This part carries a driven wheel of the orchard carrier while the motor's shaft turns inside it. Let z = 0 be the outer face of the motor drum and count outward.

The drum has a 150 mm bore and four M8 threads on a 165 circle. The gearbox inside ends at z = -3, with a 50 mm pilot 3 long and four M6 threads on a 110 circle, at 45° to the others. Its 25 mm shaft runs out through your part.

The wheel's hub, 124 in diameter, turns from z = 11 outward. Its seal runs on 50 mm between z = 11 and 19. Its two taper bearings have 40 mm bores and occupy z = 21 to 40 and 44 to 63; a 9 mm M40 x 1.5 nut sets them. A cap turns past the end from z = 74.5.

The tyre gives 3.3 kN radially at z = -13 and 1 kN sideways at 275 radius. Mud outside, grease inside. Forty a year.

Seal seat, bearing seat and thread must run true to the drum's bore, so all are turned in one chucking, from C45. A 3 mm spigot of 149.94 centres the part in the drum, and a 50 mm recess takes the gearbox's pilot.

The flange is 10 thick and 180 across. The M8 screws lie outside the turning hub, but the gearbox's M6 screws lie under it with only 1 mm to spare, so those are countersunk.

From there it steps down: 50 for the seal, a shoulder at z = 21, then 40 for both bearings, threaded from z = 63. It ends at z = 74, just short of the cap. The bore is 28, so the shaft turns free and carries no vehicle weight.

At the shoulder the load makes 3.3 x 34 + 1 x 275 = 387 N m. The 40 / 28 section has 4.8 cm³, which gives 81 MPa. That leaves out the notch: in a sharp corner theory sets the peak no limit, and a crack would start there. So the corner has a radius of 0.8, which clears the bearing's 1 mm corner. The peak is about 2.3 x 81 = 186 MPa, and C45 this thick yields at 275. A crack comes from the swing: when the side load reverses, the corner sees 2.3 x 275 / 4.8 = 132 MPa either way about a mean of 2.3 x 112 / 4.8 = 54. Turned C45 with a tensile strength of 560 bears about 0.35 x 560 = 196 either way, and 196 x (1 - 54 / 560) = 177 about that mean. Zinc plating keeps rust off. The seal's track and the bearing seats are masked and stay bare: the lip would wear the zinc away, and its thickness would tighten the rings that the nut has to slide.

The part in OpenSCAD (millimetres):

```openscad
// Spindle. Here z counts outward from the drum's inner face, so the brief's z = 0 lies at DRUM_L = 125.

$fn = 192;
eps = 0.01;

// Clearance holes
CLEAR_M6 = 6.6;
CLEAR_M8 = 9;

DRUM_D = 180;
DRUM_BORE = 150;
DRUM_L = 125;
DRUM_PCD = 165;
FLANGE_T = 10;
SPIGOT_L = 3;
PILOT_D = 50;
SEAL_D = 50;
TAPER_D = 40;
INNER_BEARING_Z = 146;
SPINDLE_BORE = 28;
SPINDLE_END = 199;
SHOULDER_R = 0.8;  // clears the inner bearing's 1 mm corner
SINK_D = 2.24 * 6;
GEARMOTOR_PCD = 110;
GEARBOX_FACE = DRUM_L - SPIGOT_L;

FLANGE_FACE = DRUM_L + FLANGE_T;
SPIGOT_R = DRUM_BORE / 2 - 0.03;
SEAT_R = TAPER_D / 2;

// Profile of (radius, z)
SPINDLE = [
    [PILOT_D / 2 + 0.5, GEARBOX_FACE],
    [SPIGOT_R - 0.5, GEARBOX_FACE],
    [SPIGOT_R, GEARBOX_FACE + 0.5],
    [SPIGOT_R, DRUM_L],
    [DRUM_D / 2, DRUM_L],
    [DRUM_D / 2, FLANGE_FACE],
    [SEAL_D / 2, FLANGE_FACE],
    [SEAL_D / 2, INNER_BEARING_Z - 1],
    [SEAL_D / 2 - 0.5, INNER_BEARING_Z],
    // shoulder fillet
    for (a = [270:-7.5:180])
        [SEAT_R + SHOULDER_R * (1 + cos(a)), INNER_BEARING_Z + SHOULDER_R * (1 + sin(a))],
    [SEAT_R, SPINDLE_END - 1],
    [SEAT_R - 1, SPINDLE_END],
    [SPINDLE_BORE / 2, SPINDLE_END],
    [SPINDLE_BORE / 2, DRUM_L + 1],
    [PILOT_D / 2, DRUM_L + 1],
    [PILOT_D / 2, GEARBOX_FACE + 0.5]
];

module circle_of(d, count, start = 0) {
    for (k = [0:count - 1])
        rotate([0, 0, start + 360 * k / count])
            translate([d / 2, 0, 0])
                children();
}

// Through hole along z
module hole(d) {
    translate([0, 0, GEARBOX_FACE - 1])
        cylinder(d = d, h = FLANGE_FACE - GEARBOX_FACE + 2);
}

// Through hole with a 90 degree countersink at z = top
module countersunk(top) {
    sink = (SINK_D - CLEAR_M6) / 2;
    hole(CLEAR_M6);
    translate([0, 0, top - sink])
        cylinder(r1 = CLEAR_M6 / 2, r2 = SINK_D / 2 + eps, h = sink + eps);
}

difference() {
    rotate_extrude() polygon(SPINDLE);  // M40 x 1.5 beyond the bearings
    circle_of(DRUM_PCD, 4, 45) hole(CLEAR_M8);
    circle_of(GEARMOTOR_PCD, 4) countersunk(FLANGE_FACE);
}
```
